A coreless motor drives a quadcopter's rotor through one pair of gears, and this is the small one. Distances count from the motor's face along its shaft.
- Motor shaft: 1.0 mm across, ends at 4.8 mm. A boss on the motor's face reaches to 0.6 mm.
- Mating wheel: acetal, 71 teeth, module 0.3, pressure angle 20°, profile shift −0.3, teeth thinned by 0.07 mm, 21.72 mm across the tips and 20.28 mm across the roots. It lies from 1.7 to 4.2 mm.
- Centre distance: 12.45 mm; moulded seats may bring it 0.13 mm closer.
- Duty: 1.3 mN·m at up to 38,000 rpm, lightly greased.
- A cover closes the space at 6 mm.
- It must hold on the shaft without a key or a screw.
- 240,000 a year, at toy cost.

The centre distance fixes the teeth: 2 × 12.45 / 0.3 − 71 = 12. Twelve standard teeth would be undercut at the root. A profile shift of +0.3 avoids that, and the wheel's −0.3 keeps the centre distance.

The load is small. 1.3 mN·m at a radius of 1.8 mm is 0.7 N on the teeth, so plastic will do. Nylon runs well against acetal, and moulding gives all teeth from one cavity, far cheaper than cutting 240,000 brass ones.

The teeth are thinned by 0.03 mm. With the wheel's 0.07 that makes 0.10 mm of backlash, and seats 0.13 mm too close use up 2 × 0.13 × tan 20° = 0.095 mm of it.

The tooth depth allows for such seats too. With 4.38 mm across the pinion's tips and 2.94 mm across its roots, the tips of each gear would clear the roots of the other by only 0.12 mm, and at 0.13 mm too close they would touch bottom by 0.01 mm. So the pinion's tips and roots both lie 0.03 mm further in, at 4.32 and 2.88 mm across. That makes the clearance 0.15 mm, and leaves 0.02 mm free with the closest seats.

The bore is 0.97 mm, a press fit that leaves about 1 mm of nylon under the teeth. A lead-in at one end starts the shaft. At 3.5 mm long, the pinion overlaps the wheel by 0.5 mm on each side, so small errors in height cost no tooth width.

CAD program (build123d, mm):

```python
"""Pinion. z = 0 is its far end, 4.7 mm from the motor's face; z points toward the motor, and so does the bore's lead-in."""

from math import acos, cos, pi, radians, sin, tan
from build123d import *

DRAFT = 1.0
PILOT = 1.35
MODULE = 0.3
PINION_TEETH = 12
SHIFT = 0.3
PINION_THINNING = 0.03
PINION_INSET = 0.03  # tips and roots clear the wheel's even with seats 0.13 mm too close
MOTOR_SHAFT = 1.0
PINION_H = 3.5
GRIP = 0.06


def lean(height, draft=DRAFT):
    return abs(height) * tan(radians(draft))


def turned(profile, at=(0, 0)):
    """A solid of revolution about z from (radius, z) points."""
    face = Face(Wire.make_polygon([(r, 0, z) for r, z in profile]))
    return Solid.revolve(face, 360, Axis.Z).moved(Location((*at, 0)))


def pilot(z0, z1, at=(0, 0), d=PILOT, draft=0.6):
    """The hole for a thread-forming screw, or without draft for a pressed shaft, with its lead-in at z0."""
    way, taper = 1 if z1 > z0 else -1, lean(z1 - z0, draft) / 2
    return turned([(0, z0), (d / 2 + 0.25, z0), (d / 2 + taper, z0 + way * 0.25), (d / 2 - taper, z1), (0, z1)], at)


def spur(teeth, shift, thinning, inset):
    """The face of a 20 degree involute wheel, a tooth on +x, its tips and roots further in by inset."""
    pitch, pressure = MODULE * teeth / 2, radians(20)
    base, tip, root = pitch * cos(pressure), pitch + MODULE * (1 + shift) - inset, pitch - MODULE * (1.4 - shift) - inset
    involute = lambda a: tan(a) - a
    thick = (MODULE * (pi / 2 + 2 * shift * tan(pressure)) - thinning) / (2 * pitch)
    half = lambda r: thick + involute(pressure) - involute(acos(min(base / r, 1)))
    point = lambda r, a: Vector(r * cos(a), r * sin(a))
    radii, edges = [root + (tip - root) * k / 4 for k in range(5)], []
    for k in range(teeth):
        a = 2 * pi * k / teeth
        rise, fall = [point(r, a - half(r)) for r in radii], [point(r, a + half(r)) for r in radii[::-1]]
        edges += [Edge.make_spline(rise), Edge.make_line(rise[-1], fall[0]), Edge.make_spline(fall), Edge.make_line(fall[-1], point(root, a + 2 * pi / teeth - half(root)))]
    return Face(Wire(edges))


with BuildPart() as pinion:
    extrude(spur(PINION_TEETH, SHIFT, PINION_THINNING, PINION_INSET), amount=PINION_H, dir=(0, 0, 1))
    add(pilot(PINION_H, 0, d=MOTOR_SHAFT - GRIP / 2, draft=0), mode=Mode.SUBTRACT)

result = pinion.part
```
